Two pump rods work from one motor shaft turning at 1400 rpm, and this part gives both of them the same 8 mm stroke. Measured from the shaft's shoulder, the 12 mm shaft is 44.5 mm long, with a 4 mm wide key whose top lies 7.5 mm from the axis; two sealed bearings, 25 × 47 × 12 mm, start at 6 mm and 20 mm, each followed by a 2 mm spacer, and a counterweight held by the shaft's end screw presses on the last spacer at 34 mm. Each rod loads its bearing with up to 350 N, the torque peaks at 2.8 N·m, the crankcase is dry inside, and 1,500 are needed a year.

An 8 mm stroke means a journal 4 mm off the shaft's axis. I turn it from C45, broach the keyway right through, grind the journal and blacken the part.

The 25 mm journal leaves 12.5 − 4 − 6 = 2.5 mm of steel on its thin side, and 2.25 mm at the grinding groove, so the keyway goes on the thick side, where 8.7 mm remains outside it. On the thin side it would leave 0.7 mm. At peak torque the key carries 2.8 / 0.006 = 467 N.

The inner rings turn under the rods' load and would creep if loose, so the journal is ground to 25.006 mm, a k5 fit. A groove 1.3 mm wide at its foot lets the wheel run out. The 30 mm collar, 6 mm high, sets the first bearing's height. The part is 33.2 mm long, 0.8 mm short of the last spacer's top, so the end screw clamps the bearings and not the eccentric alone.

The model, in CadQuery:

```python
"""Eccentric."""

import cadquery as cq

SEAT_Z = -23.5
SPIGOT_Z = 3
SHAFT_D = 12
KEY_W = 4
KEYWAY_TO = 7.8
SHOULDER_Z = SPIGOT_Z + 1.5  # keeps the eccentric clear of the end shield
THROW = 4
BEARING_BORE = 25
BEARING_W = 12
SPACER_T = 2
COLLAR_D = 30
COLLAR_H = -SEAT_Z - SHOULDER_Z - BEARING_W - SPACER_T / 2
STACK_H = COLLAR_H + 2 * (BEARING_W + SPACER_T)
ECCENTRIC_L, RELIEF_D, RELIEF_W = STACK_H - 0.8, 24.5, 1.3  # shorter than the stack, so the screw clamps the inner rings
JOURNAL_D = BEARING_BORE + 0.006


def keyed_bore(length):
    keyway = cq.Workplane("XY").box(KEYWAY_TO, KEY_W, length, centered=(False, True, False))
    return cq.Workplane("XY").circle(SHAFT_D / 2).extrude(length).union(keyway)


collar = cq.Workplane("XY", origin=(THROW, 0, 0)).circle(COLLAR_D / 2).extrude(COLLAR_H)
journal = (
    cq.Workplane("XY", origin=(THROW, 0, 0))
    .circle(JOURNAL_D / 2)
    .extrude(ECCENTRIC_L)
    .faces(">Z")
    .edges()
    .chamfer(0.3)
)
# run-out for the grinding wheel
relief = (
    cq.Workplane("XY", origin=(THROW, 0, COLLAR_H))
    .circle(COLLAR_D / 2)
    .circle(RELIEF_D / 2)
    .extrude(RELIEF_W)
)

result = collar.union(journal).cut(relief).cut(keyed_bore(ECCENTRIC_L))
```
